The robot's head needs a top that hides the wiring and pulls off by hand when a lead comes loose. It must stay on when a child picks the robot up by it, with a mass of up to 350 g.

Datum: the top edge of the side frames, the centre plane, and the rear face of the front panel. The frames stand from 33.3 to 35.5 mm each side of centre and run from 3.9 mm ahead of the panel's rear face to 69.6 mm back. Each has a notch in its top edge, 2 mm deep, from 17.6 to 53.6 mm back, and two round holes of 1.8 mm, 6.5 below the edge, 14.1 and 56.6 mm back. On the outside of each stands a round boss for the arm, 7.8 mm across, its centre 8.2 below the edge and 31.6 mm back. The frames tend to spread at the top, so hold them together.

The front panel is 66.4 mm wide and 10.5 mm high above the edge, with corners of 8.5 mm radius. The middle of its top edge has a dip 16 mm wide and 0.7 mm deep. The top may rise 24 mm above the edge. We need 30,000 a year.

The piece continues the front panel's outline backward, so it is a vault with the same rounded corners, swept on an arc of 123 mm radius. It rises 11.9 mm above the frames. The wall is 1.2 mm, since it carries little, and a brim of 1.5 mm rests on the frames' edges.

To hold it, four tabs hang inside the frames, each with a conical pip that clicks into a hole and stands 0.55 mm into it. A cone lets go when pulled, where a square hook would have to be bent back. I expect about 16 N a side, well over the 3.4 N of the robot's weight; that is to be tested.

Skirts fill the notches, so it can't slide forward or back. Their lips reach down outside the frames and tie them together.

It is moulded in ABS, drawn upward off its core. Only the pips need slides, four small ones.

The part in CadQuery (millimetres):

```python
"""Roof. x runs across from the centre plane, y to the rear, z up. The frames' top edge lies at z = 105.5, the front panel's rear face at y = -34.6."""

import math

import cadquery as cq

SIDES = (1, -1)  # left, right
DRAFT = 1
FINE_DRAFT = 0.6  # on faces that seat or guide
WALL = 1.5
DECK_X = 35.5
FRAME_T, FRAME_FRONT, FRAME_REAR, FRAME_TOP = 2.2, -38.5, 35, 105.5
FRAME_X = DECK_X - FRAME_T
NOTCH_Y, NOTCH_Z, SKIRT_Z = (-17, 19), 103.5, 101.6
PIP_Y, PIP_Z, PIP_D, PIP_H = (-20.5, 22), 99, 1.8, 0.55
FACE_BACK = -34.6
FACE_TOP = 116
FACE_R = 8.5
FACE_X = FRAME_X - 0.1
PARTING_W = 16
PARTING_D = 0.7
CROWN_Y, CROWN_Z, DOME_R, DOME_T = -17, 117.4, 123, 1.2


def slab(x0, x1, y0, y1, start, end, angle=DRAFT, radius=0):
    """A slab drawn from z = start to z = end, its walls leaning in by the draft."""
    sketch = cq.Sketch().rect(abs(x1 - x0), abs(y1 - y0))
    if radius:
        sketch = sketch.vertices().fillet(radius)
    return (
        cq.Workplane("XY", origin=((x0 + x1) / 2, (y0 + y1) / 2, start))
        .placeSketch(sketch)
        .extrude(end - start, taper=angle)
    )


def across(points, half_width):
    """Extrudes an outline of (y, z) along x, to both sides of the centre plane."""
    return cq.Workplane("YZ").polyline(points).close().extrude(half_width, both=True)


def dome(inset):
    """The roof's vault: the head's section swept on an arc."""
    x, top, low = FACE_X + 0.2 - inset, CROWN_Z - inset, FRAME_TOP - 12
    section = (
        cq.Sketch()
        .polygon([(-x - 0.3, low), (x + 0.3, low), (x - 0.3, top), (-x + 0.3, top), (-x - 0.3, low)])
        .vertices(">Y")
        .fillet(FACE_R - inset)
    )
    axis_z = CROWN_Z - DOME_R
    return (
        cq.Workplane("XZ", origin=(0, CROWN_Y, 0))
        .placeSketch(section)
        .revolve(46, (0, axis_z), (1, axis_z))
        .rotate((0, CROWN_Y, axis_z), (1, CROWN_Y, axis_z), -32)
    )


ROOF_FRONT, ROOF_TAB_X = FACE_BACK + 0.15, FRAME_X - 0.02

start, brim = ROOF_FRONT, FRAME_TOP + WALL
outer, inner, half = dome(0), dome(DOME_T), PARTING_W / 2 + 0.3
scoop = [(start - 1, FACE_TOP - PARTING_D - 0.1), (start + 12, CROWN_Z + 0.2), (start - 1, CROWN_Z + 0.2)]

room = (
    inner.intersect(slab(-DECK_X, DECK_X, FRAME_FRONT, FRAME_REAR - 7, FRAME_TOP, CROWN_Z + 1))
    .union(slab(WALL - 24, 24 - WALL, 20, FRAME_REAR - WALL, FRAME_TOP, brim + 1))
    .cut(across([(y, z - DOME_T) for y, z in scoop], half + DOME_T))
)

# the brim, open at the front between the frames
lean = WALL * math.tan(math.radians(12))
opening_x = FRAME_X + 0.4 + lean
edge = slab(-DECK_X, DECK_X, FRAME_FRONT, FRAME_REAR, FRAME_TOP, brim, 12).cut(
    slab(-opening_x, opening_x, FRAME_FRONT - 5, start + lean, brim, FRAME_TOP, 12)
)

roof = (
    outer.intersect(slab(-DECK_X, DECK_X, start, FRAME_REAR, FRAME_TOP, CROWN_Z + 1))
    .union(edge)
    .union(slab(-24, 24, 20, FRAME_REAR - 0.4, FRAME_TOP, brim + 2.5, 8, 1))  # rear ridge
)
for s in SIDES:
    skirt = (s * (FRAME_X + 0.8), s * (DECK_X + 1.4), *NOTCH_Y)
    roof = (
        roof.union(slab(*skirt, FRAME_TOP, brim + 0.3, 10, 0.6))
        .union(slab(*skirt, FRAME_TOP, NOTCH_Z + 0.1, 2, 0.6))
        # its lip ties the frames together
        .union(slab(s * DECK_X, s * (DECK_X + 1.4), *NOTCH_Y, FRAME_TOP, SKIRT_Z, 2, 0.6))
        .union(slab(s * 28, s * 31, 30.5, 33.5, brim, brim + 1, 10, 0.8))
    )
roof = roof.cut(room).cut(across(scoop, half))

# tabs: their conical pips click into the frames, and out again at a pull on the skirt
for y in PIP_Y:
    pip = (
        cq.Workplane("XY", origin=(0, y, PIP_Z))
        .polyline(
            [
                (ROOF_TAB_X - 0.3, 0),
                (ROOF_TAB_X - 0.3, PIP_D / 2),
                (ROOF_TAB_X, PIP_D / 2),
                (FRAME_X + PIP_H, 0.2),
                (FRAME_X + PIP_H, 0),
            ]
        )
        .close()
        .revolve(360, (0, 0), (1, 0))
    )
    tab = slab(ROOF_TAB_X - 1.1, ROOF_TAB_X, y - 2, y + 2, FRAME_TOP + 0.3, PIP_Z - 1.5, FINE_DRAFT).union(pip)
    roof = roof.union(tab).union(tab.mirror("YZ"))

result = roof
```
